- Carries a spinning underwater brush and connects it to a hydraulic motor above.
- Datum: the motor's mounting face; depths are measured down from it along the axis.
- The motor's 16 mm shaft ends at 35 mm. A keyed sleeve, bore 16 mm with a 5 mm keyway, reaches from 6 to 63 mm and must rest on the spindle.
- Two ball bearings, 30 x 62 x 16, at 83 to 99 and 123 to 139 mm. The lower one is to take the brush's pull.
- A lip seal for a 30 mm shaft at 149.5 to 156.5 mm, with sea below and grease above.
- The brush hub's bore, 25 mm with an 8 mm keyway, runs from 160 to 196 mm and is open from below through a 46 mm recess.
- Loads: 56 N m at the peak, 1,040 N downward, 750 rpm.
- 30 a year.

Part of this shaft stands in sea water, so it is turned from 316. That steel is soft under a lip seal, so the track is hard-chromed. The track is ground to 29.9 mm, so the lower bearing slides past it and presses only on its own seat.

A 38 mm collar fills the 24 mm between the bearings. The brush's pull goes through it straight down onto the lower inner ring.

The upper stub is 27 mm long and ends 1 mm below the motor's shaft. Less its keyseat it sees about 77 MPa in shear at 56 N m, within what 316 bears.

Below, the step from 30 to 25 mm locates the hub. The 25 mm seat is 35 mm long in a 36 mm bore, so an M10 end bolt and washer clamp the hub and not the shaft's end. The thread for it is 22 mm deep.

The part in build123d (millimetres):

```python
"""Spindle. Its lower end is z = 0, 195 below the motor's mounting face, and z points up.

PLATE_Z, BEARING_Z, DISC_TOP, HUB_TOP, SPINDLE_Z and SPINDLE_SHOULDER are heights over the hull; the mounting face lies at PLATE_Z + PLATE_T = 309.
"""

from collections import namedtuple
from build123d import *

PLATE_Z = 294
PLATE_T = 15
BEARING_Z = (170, 210)
HUB_T = 17
HUB_BORE_L = 36
HUB_NECK_L = 35
DISC_TOP = 97
MOTOR_SHAFT = 16
MOTOR_SHAFT_L = 35
COUPLING_DROP = 63
MAIN_BEARING = (30, 62, 16)
KEYS = {5: (5, 3, 2.3), 8: (7, 4, 3.3)}  # DIN 6885 by width: height, depth in the shaft, depth in the hub
FIT = 0.04
TIGHT = 0.012
SEAL_TRACK, TRACK_GAP = 29.9, 1  # the size of the hard chrome as plunge-ground, so that a bearing's ring passes without touching
COLLAR_D = 38
WHEEL_SEAT = 25
UP, DOWN = (0, 0, 1), (0, 0, -1)
PITCH = {6: 1, 8: 1.25, 10: 1.5, 12: 1.75, 14: 1.5, 18: 1.5, 22: 1.5}
Drilling = namedtuple("Drilling", "at along d depth tap thread sink counterbore", defaults=(0, 0, 0, None))


def tapped(points, size, thread, along=DOWN):
    return [Drilling(p, along, size - PITCH[size], thread + 3 * PITCH[size], size, thread) for p in points]


def drilled(holes):
    """What the drills, taps and countersinks take out."""
    for h in holes:
        r = h.d / 2
        mouth = [(r, 0)]
        if h.tap:
            mouth = [(h.tap / 2, 0), (h.tap / 2, h.thread), (r, h.thread)]
        if h.sink:
            mouth = [(h.sink / 2, 0), (r, h.sink / 2 - r)]
        if h.counterbore:
            mouth = [(h.counterbore[0] / 2, 0), (h.counterbore[0] / 2, h.counterbore[1]), (r, h.counterbore[1])]
        with BuildPart(mode=Mode.PRIVATE) as tool:
            revolve(outline_xz([(0, 0), *mouth, (r, h.depth), (0, h.depth + 0.6 * r)]), Axis.Z)
        yield Plane(h.at, z_dir=h.along).location * tool.part


def outline_xz(points):
    return Face(Wire.make_polygon([(r, 0, z) for r, z in points]))


def stepped(outside, inside=(), start=0, edge=0.5):
    """Half section of a round piece from (diameter, length) steps that run up from start; its outer corners are chamfered."""
    def side(steps):
        z, points = start, []
        for d, length in steps:
            points += [Vector(d / 2, z), Vector(d / 2, z + length)]
            z += length
        return points

    corners = side(outside) + side(inside or [(0, sum(length for _, length in outside))])[::-1]
    points = []
    for a, b, c in zip(corners[-1:] + corners, corners, corners[1:] + corners):
        if edge and b.X and (b - a).cross(c - b).Z > 0 and min((b - a).length, (c - b).length) > 4 * edge - 0.01:
            points += [b + (a - b).normalized() * edge, b + (c - b).normalized() * edge]
        else:
            points.append(b)
    return outline_xz([(p.X, p.Y) for p in points])


def seal_track(start, end):
    """Half section of what is ground off a 30 shaft where a lip seal runs."""
    return stepped([(MAIN_BEARING[0] + 1, end - start)], [(SEAL_TRACK, end - start)], start, 0)


def keyseat(shaft, width, length, z):
    """The floor of a DIN 6885 keyseat on a shaft's +x side."""
    with BuildSketch(Plane.YZ.offset(shaft / 2 - KEYS[width][1]), mode=Mode.PRIVATE) as seat:
        with Locations((0, z)):
            SlotOverall(length, width, rotation=90)
    return seat.sketch


HUB_TOP = DISC_TOP + HUB_T + HUB_NECK_L
SPINDLE_Z = HUB_TOP - HUB_BORE_L + 1
SPINDLE_SHOULDER = PLATE_Z + PLATE_T - COUPLING_DROP
STUB_L = COUPLING_DROP - MOTOR_SHAFT_L - 1
SPINDLE_KEYS = [(WHEEL_SEAT, 8, 32, (HUB_TOP - SPINDLE_Z) / 2), (MOTOR_SHAFT, 5, 25, SPINDLE_SHOULDER + STUB_L / 2 - SPINDLE_Z)]
SPINDLE_HOLES = tapped([(0, 0, 0)], 10, 22, UP)


def spindle_section(grinding_stock=0):
    journal, width = MAIN_BEARING[0] + TIGHT + grinding_stock, MAIN_BEARING[2]
    return stepped([(WHEEL_SEAT - FIT, HUB_TOP - SPINDLE_Z), (journal, BEARING_Z[0] + width - HUB_TOP), (COLLAR_D, BEARING_Z[1] - BEARING_Z[0] - width),
                    (journal, SPINDLE_SHOULDER - BEARING_Z[1]), (MOTOR_SHAFT - FIT, STUB_L)])


with BuildPart() as spindle:
    revolve(spindle_section(), Axis.Z)
    revolve(seal_track(HUB_TOP - SPINDLE_Z, BEARING_Z[0] - TRACK_GAP - SPINDLE_Z), Axis.Z, mode=Mode.SUBTRACT)
    for key in SPINDLE_KEYS:
        extrude(keyseat(*key), 5, mode=Mode.SUBTRACT)
    add(drilled(SPINDLE_HOLES), mode=Mode.SUBTRACT)

result = spindle.part
```
